This holder carries both cameras of a quadcopter and tilts at its nose, from 20 degrees down to 27 up.

Datum: middle of the pivot axis, which runs across the aircraft.

- Pivot: a 4.97 mm pin between two brackets, 35 mm apart inside, with eyes of 4.5 mm radius.
- Tilt link: M3 screw 37 mm above the pivot; the link's face is 1.5 mm right of the middle. Up to 90 N.
- Action camera: 71.8 wide, 50.8 high, 28.4 deep, plus a lens block 31.5 mm square that stands out 5.2 mm at the upper left corner of its front, as seen from behind the camera. The screen is to the right of it, the shutter button on top and the mode button on the right end. Up to 160 g, held at 5 g without rattle, removed without tools; screen and buttons in reach.
- Pilot's camera above it: 20 x 20 x 11.5 mm, 14 mm lens. M2 threads in both sides, 3.6 mm behind its front, 1.9 below and 4.1 above its middle.
- Propellers pass 44 mm to each side.
- 200 a year.

Sleeve, lugs and camera box in one piece would need a costly mould, so it is printed in PA12 powder. Nylon keeps the pivot bores round; a soft rubber would grip better but let the tilt shift.

Powder printing holds only about 0.3 mm: with the pivot bores printed at their finished 5 mm and the link's hole at 3.05, pin and screw could jam or wobble. So they are printed at 4.6 and 2.6 mm, which leaves at least 0.1 mm to ream out: the bores to 5 mm, both in one pass, and the hole to 3.05.

The sleeve has 1.6 mm walls and 0.4 mm of play in depth and height. Foam pads go in two recesses, 0.6 mm deep, and press the camera against front and roof. It slides in from the left, with its lens block in an open-ended hood.

A tongue of the back wall, 26 mm long, shuts that end. It tapers from 2.6 to 1.6 mm and opens with about 7 N at 1% strain. With it the holder reaches 40.5 mm to the left, inside the propellers' 44.

The back wall stands 5.8 mm ahead of the pivot, 1.3 mm clear of the brackets' eyes. It is 1 mm thicker behind the link's lug, whose eye sees 90 / 19.8 = 4.5 MPa. Windows leave screen and buttons free.

The model, in CadQuery:

```python
"""Cradle."""

import math
import cadquery as cq

POST_Y = 20.5
M2_HOLE = 2.2
CHEEK_T = 6
PIN_D = 5
PIN_BORE = 4.6  # as printed, within 0.3; both bores are then reamed to PIN_D in one pass
CHEEK_GAP = 2 * POST_Y - CHEEK_T
LINK_T = 3
LINK_EYE = 4
PIVOT_HOLE = 2.6  # as printed; reamed to 3.05, snug on the link's M3 screw, which clamps the joint once the tilt is set
WALL, SLEEVE_RADIUS, END_CHAMFER = 1.6, 5, 2.5
BACK_X, FRONT_X, HOOD_X = -5.8, -37.8, -41.8
BOTTOM_Z, TOP_Z, OPEN_Y, SHUT_Y = -4.2, 50.2, -36, 38
HOOD_Y, HOOD_Z, HOOD_RADIUS = -2.1, 14, 9.5
SCREEN_WINDOW = (-1.8, 29.5, 14.5, 43.5, 4.5)  # y, y, z, z, corner
BUTTON_WINDOW = (-30.5, -13.3, 7, 22.5, 3)  # x, x, y, y, corner
END_WINDOW = (-31, -11.5, 2, 42, 2.5)  # x, x, z, z, corner
LATCH_Z, LATCH_W, LATCH_SLIT, LATCH_BARB, LATCH_LAND = 23, 10, 1, 2.9, 0.4
LATCH_RAMP, MOUTH_CHAMFER = 35, 0.6  # the camera itself has to push a nylon barb aside
LATCH_L = 26  # long and tapered: it opens with 7 N at 1% of strain
BACK_PAD = 1  # thickens the back under the link's lug and at the root of the tongue
GRIP_PAD, GRIP_RECESS = (14, 24, 1.5), 0.6  # two foam pads, squeezed by a third, press the camera on roof and front with 15 N each
GRIP_PAD_Y = 4
HINGE_LUG_T, LUG_PLAY, LUG_Z, LUG_T = 5, 0.2, 37, 4
LUG_Y, LUG_BLEND, BOX_BLEND, BOX_EDGE = LINK_T / 2, 3, 1.5, 0.6
BOX_X, BOX_Y, BOX_TOP, BOX_WALL = (-29.5, -16), (-16.5, 6.5), 72, 1.4  # takes a standard 20 mm pilot's camera
LENS_HOLE, CAMERA_SCREW_X, CAMERA_SCREW_Z = 15, -24.5, (58.5, 64.5)
PILOT_AT = (BOX_X[0] + BOX_WALL, sum(BOX_Y) / 2, (TOP_Z + BOX_TOP - BOX_WALL) / 2)
LEAD_IN = 0.3


def window(a0, a1, b0, b1, radius, corners=None):
    """A rectangle with all corners rounded, or only the selected ones."""
    face = cq.Sketch().push([((a0 + a1) / 2, (b0 + b1) / 2)]).rect(a1 - a0, b1 - b0).reset()
    if radius:
        face = face.vertices(corners).fillet(radius).reset()
    return face


def across(y):
    """A workplane at y with the part's x and z; it faces -y."""
    return cq.Workplane("XZ", origin=(0, y, 0))


def lug(y, z, radius, thickness):
    """An eye behind the cradle's back."""
    root = BACK_X - WALL / 2
    return (
        across(y)
        .moveTo(root, z - radius)
        .lineTo(0, z - radius)
        .threePointArc((radius, z), (0, z + radius))
        .lineTo(root, z + radius)
        .close()
        .extrude(thickness)
    )


def blend(y, x, z, dx, dz, radius, thickness):
    """What rounds the inside corner at (x, z), which is open toward the signs dx and dz."""
    middle = radius * (1 - math.sqrt(0.5))
    return (
        across(y)
        .moveTo(x, z)
        .lineTo(x + dx * radius, z)
        .threePointArc((x + dx * middle, z + dz * middle), (x, z + dz * radius))
        .close()
        .extrude(thickness)
    )


def inside(y, wall):
    return across(y).placeSketch(
        window(FRONT_X + wall, BACK_X - wall, BOTTOM_Z + wall, TOP_Z - wall, SLEEVE_RADIUS - wall)
    )


room = inside(SHUT_Y - WALL, WALL).extrude(SHUT_Y - WALL - OPEN_Y).faces(">Y").edges().chamfer(WALL)
room = room.union(
    inside(OPEN_Y + MOUTH_CHAMFER, WALL - MOUTH_CHAMFER)
    .extrude(2 * MOUTH_CHAMFER)
    .faces(">Y").edges().chamfer(MOUTH_CHAMFER)
)
room = room.union(
    cq.Workplane(origin=(BACK_X - WALL, GRIP_PAD_Y, (BOTTOM_Z + TOP_Z) / 2))
    .box(GRIP_RECESS, GRIP_PAD[1] + 1, GRIP_PAD[0] + 1, centered=(False, True, True))
)
room = room.union(
    cq.Workplane(origin=((FRONT_X + BACK_X) / 2, GRIP_PAD_Y, BOTTOM_Z + WALL - GRIP_RECESS))
    .box(GRIP_PAD[0] + 1, GRIP_PAD[1] + 1, GRIP_RECESS, centered=(True, True, False))
)

hood = window(OPEN_Y, HOOD_Y, HOOD_Z, TOP_Z, HOOD_RADIUS, ">X")
mouth = window(OPEN_Y, HOOD_Y - WALL, HOOD_Z + WALL, TOP_Z - WALL, HOOD_RADIUS - WALL, ">X")

cradle = (
    across(SHUT_Y)
    .placeSketch(window(FRONT_X, BACK_X, BOTTOM_Z, TOP_Z, SLEEVE_RADIUS))
    .extrude(SHUT_Y - OPEN_Y)
    .faces(">Y").edges().chamfer(END_CHAMFER)
)
# lens hood
cradle = cradle.union(
    cq.Workplane("YZ", origin=(HOOD_X, 0, 0)).placeSketch(hood).extrude(FRONT_X + SLEEVE_RADIUS - HOOD_X)
)
# hinge lugs, and the lug for the link
for y in (CHEEK_GAP / 2 - LUG_PLAY, -CHEEK_GAP / 2 + LUG_PLAY + HINGE_LUG_T):
    cradle = cradle.union(lug(y, 0, -BOTTOM_Z, HINGE_LUG_T))
    cradle = cradle.union(
        across(y)
        .placeSketch(window(BACK_X - SLEEVE_RADIUS, BACK_X, BOTTOM_Z, -BOTTOM_Z, 0))
        .extrude(HINGE_LUG_T)
    )
cradle = cradle.union(lug(LUG_Y + LUG_T, LUG_Z, LINK_EYE, LUG_T))
for s in (-1, 1):
    cradle = cradle.union(
        blend(LUG_Y + LUG_T, BACK_X + BACK_PAD, LUG_Z + s * LINK_EYE, 1, s, LUG_BLEND, LUG_T)
    )
cradle = cradle.union(
    cq.Workplane("YZ", origin=(BACK_X + BACK_PAD, 0, 0))
    .placeSketch(window(OPEN_Y + LATCH_L, CHEEK_GAP / 2 - LUG_PLAY, 0, TOP_Z - SLEEVE_RADIUS / 2, 0))
    .extrude(-SLEEVE_RADIUS / 2)
)
cradle = cradle.cut(room)
cradle = cradle.cut(
    cq.Workplane("YZ", origin=(HOOD_X, 0, 0)).placeSketch(mouth).extrude(FRONT_X + SLEEVE_RADIUS - HOOD_X)
)
# windows for the screen, the shutter button and the mode button
cradle = cradle.cut(
    cq.Workplane("YZ", origin=(FRONT_X, 0, 0)).placeSketch(window(*SCREEN_WINDOW)).extrude(2 * WALL)
)
cradle = cradle.cut(
    cq.Workplane("XY", origin=(0, 0, TOP_Z)).placeSketch(window(*BUTTON_WINDOW)).extrude(-2 * WALL)
)
cradle = cradle.cut(across(SHUT_Y).placeSketch(window(*END_WINDOW)).extrude(2 * WALL))
# latch: a tapered tongue of the back wall, with a barb
cradle = cradle.cut(
    cq.Workplane()
    .pushPoints([(BACK_X, OPEN_Y, LATCH_Z + s * (LATCH_W + LATCH_SLIT) / 2) for s in (-1, 1)])
    .box(4 * WALL, 2 * LATCH_L, LATCH_SLIT)
)
face, root, nose = BACK_X - WALL, OPEN_Y + LATCH_L, OPEN_Y - LATCH_LAND - LATCH_BARB / math.tan(math.radians(LATCH_RAMP))
tongue = [(BACK_X + BACK_PAD, root), (face, root), (face, OPEN_Y), (face - LATCH_BARB, OPEN_Y), (face - LATCH_BARB, OPEN_Y - LATCH_LAND),
          (face, nose), (BACK_X, nose), (BACK_X, OPEN_Y)]
cradle = cradle.union(
    cq.Workplane("XY", origin=(0, 0, LATCH_Z)).polyline(tongue).close().extrude(LATCH_W / 2, both=True)
)
# box for the pilot's camera, open to the rear
cradle = cradle.union(
    across(BOX_Y[1])
    .placeSketch(window(*BOX_X, TOP_Z, BOX_TOP, BOX_EDGE, ">Y"))
    .extrude(BOX_Y[1] - BOX_Y[0])
)
for x, s in zip(BOX_X, (-1, 1)):
    cradle = cradle.union(blend(BOX_Y[1], x, TOP_Z, s, 1, BOX_BLEND, BOX_Y[1] - BOX_Y[0]))
cradle = cradle.cut(
    cq.Workplane("XY", origin=(0, 0, TOP_Z))
    .placeSketch(window(PILOT_AT[0], BOX_X[1] + BOX_BLEND, BOX_Y[0] + BOX_WALL, BOX_Y[1] - BOX_WALL, 0))
    .extrude(BOX_TOP - BOX_WALL - TOP_Z)
)
cradle = cradle.cut(
    cq.Workplane("YZ", origin=(BOX_X[0], *PILOT_AT[1:])).circle(LENS_HOLE / 2).extrude(BOX_WALL)
)
cradle = (
    cradle.copyWorkplane(across(OPEN_Y))
    .pushPoints([(CAMERA_SCREW_X, z) for z in CAMERA_SCREW_Z])
    .hole(M2_HOLE)
)
cradle = cradle.copyWorkplane(across(OPEN_Y)).pushPoints([(0, LUG_Z)]).hole(PIVOT_HOLE)
for s in (-1, 1):
    outer = cq.Plane(origin=(0, s * (CHEEK_GAP / 2 - LUG_PLAY), 0), xDir=(1, 0, 0), normal=(0, s, 0))
    cradle = (
        cradle.copyWorkplane(cq.Workplane(outer))
        .pushPoints([(0, 0)])
        .cskHole(PIN_BORE, PIN_D + 2 * LEAD_IN, 90, depth=HINGE_LUG_T)
    )

result = cradle
```
